- Turns the shaft of a potentiometer that reports a winch's position.
- Datum: the wheel's lower end, z 0, on the potentiometer's axis.
- Shaft: 3 mm across with a flat 1 mm from its centre, from z 0 to 2.5. The wheel must sit on it without play.
- The potentiometer's fixed boss, 6 mm across, ends at z −0.2.
- Driving pinion: 15 teeth, module 0.3, 20°, shift +0.3, 6.3 mm away, from z 0.9 to 3.1; ratio 27:15.
- A fixed boss 3.9 mm across stands under that pinion, up to z 0.9.
- Overhead, the end of a turning shaft lies at z 2.9.
- Travel ±120°, friction load only.
- 10,000 needed each year.

This wheel carries no load worth sizing for, but it must not slip or rattle on its shaft. Acetal lets the flatted bore be moulded 0.08 mm under the shaft's 3 mm, so it presses on without a screw and the flat carries the turn.

The 27 teeth have a shift of −0.3 to suit the 6.3 mm centres, and are thinned by only 0.02 mm for backlash. They start at z 1.1, on a hub 4.8 mm across, which lifts them 0.2 mm above the fixed boss beside them. The 1.4 mm face ends at z 2.5, still within the pinion and 0.4 mm below the shaft overhead.

With so little room above, the gate is placed in a ring sunk 0.4 mm into the top face.

The part in build123d (millimetres):

```python
"""Potentiometer wheel."""

import math
from collections import namedtuple
from build123d import *

Teeth = namedtuple("Teeth", "module count shift backlash")
POT_WHEEL = Teeth(0.3, 27, -0.3, 0.02)
PRESSURE_ANGLE = 20


def tip_d(teeth):
    return teeth.module * (teeth.count + 2 + 2 * teeth.shift)


POT_WEB = (4.2, 6.4)
GATE_RECESS = 0.4
FEEDBACK_FACE = 1.4
POT_SHAFT_D = 3
POT_FLAT = 1
POT_HUB_D = 4.8
POT_HUB = 1.1
POT_SHAFT_FIT = 0.08
UP = (Align.CENTER, Align.CENTER, Align.MIN)
CUT = Mode.SUBTRACT


def tan(degrees):
    return math.tan(math.radians(degrees))


def polar(radius, degrees):
    return radius * math.cos(math.radians(degrees)), radius * math.sin(math.radians(degrees))


def level(height):
    return Plane.XY.offset(height)


def peg(d, root, tip, taper=0, mode=Mode.ADD):
    """A round boss, or the hole that a core pin leaves: d across at its tip, wider toward its root."""
    length = abs(tip - root)
    radii = (d / 2 + length * tan(taper), d / 2)
    with Locations((0, 0, min(root, tip))):
        if taper:
            Cone(*(radii if tip > root else radii[::-1]), length, align=UP, mode=mode)
        else:
            Cylinder(d / 2, length, align=UP, mode=mode)


def gear_outline(teeth):
    """Involute spur teeth; the first points along +x."""
    module, count, shift, backlash = teeth
    pitch = module * count / 2
    base, root, tip = pitch * math.cos(math.radians(PRESSURE_ANGLE)), pitch - module * (1.25 - shift), tip_d(teeth) / 2
    thickness = module * (math.pi / 2 + 2 * shift * tan(PRESSURE_ANGLE)) - backlash

    def involute(radius):
        angle = math.acos(min(base / radius, 1))
        return math.tan(angle) - angle

    def flank(radius, middle, side):
        return polar(radius, middle + side * math.degrees(thickness / (2 * pitch) + involute(pitch) - involute(radius)))

    foot = base if base > root + 0.05 else root
    with BuildLine() as tooth:
        for side in (-1, 1):
            ThreePointArc(*[flank(radius, 0, side) for radius in (foot, (foot + tip) / 2, tip)])
            if foot > root:
                Line(flank(root, 0, side), flank(foot, 0, side))
        Line(flank(tip, 0, -1), flank(tip, 0, 1))
        Line(flank(root, 0, 1), flank(root, 360 / count, -1))
    with BuildSketch() as outline:
        make_face([edge.rotate(Axis.Z, 360 * k / count) for k in range(count) for edge in tooth.edges()])
    return outline.sketch


def sunk_web(diameters, face, way):
    """A shallow ring in a moulded wheel's face, which keeps the gate's vestige below that face."""
    with BuildPart() as ring:
        with BuildSketch(level(face)):
            Circle(diameters[1] / 2)
            Circle(diameters[0] / 2, mode=CUT)
        extrude(amount=way * GATE_RECESS, taper=10)
    return ring.part


def flatted(d, flat):
    with BuildSketch() as outline:
        Circle(d / 2)
        with Locations((flat, 0)):
            Rectangle(d, d, align=(Align.MIN, Align.CENTER), mode=CUT)
    return outline.sketch


with BuildPart() as wheel:
    peg(POT_HUB_D, 0, POT_HUB)
    extrude(level(POT_HUB) * gear_outline(POT_WHEEL), FEEDBACK_FACE)
    add(sunk_web(POT_WEB, POT_HUB + FEEDBACK_FACE, -1), mode=CUT)
    extrude(flatted(POT_SHAFT_D - POT_SHAFT_FIT, POT_FLAT), POT_HUB + FEEDBACK_FACE, mode=CUT)

result = wheel.part
```
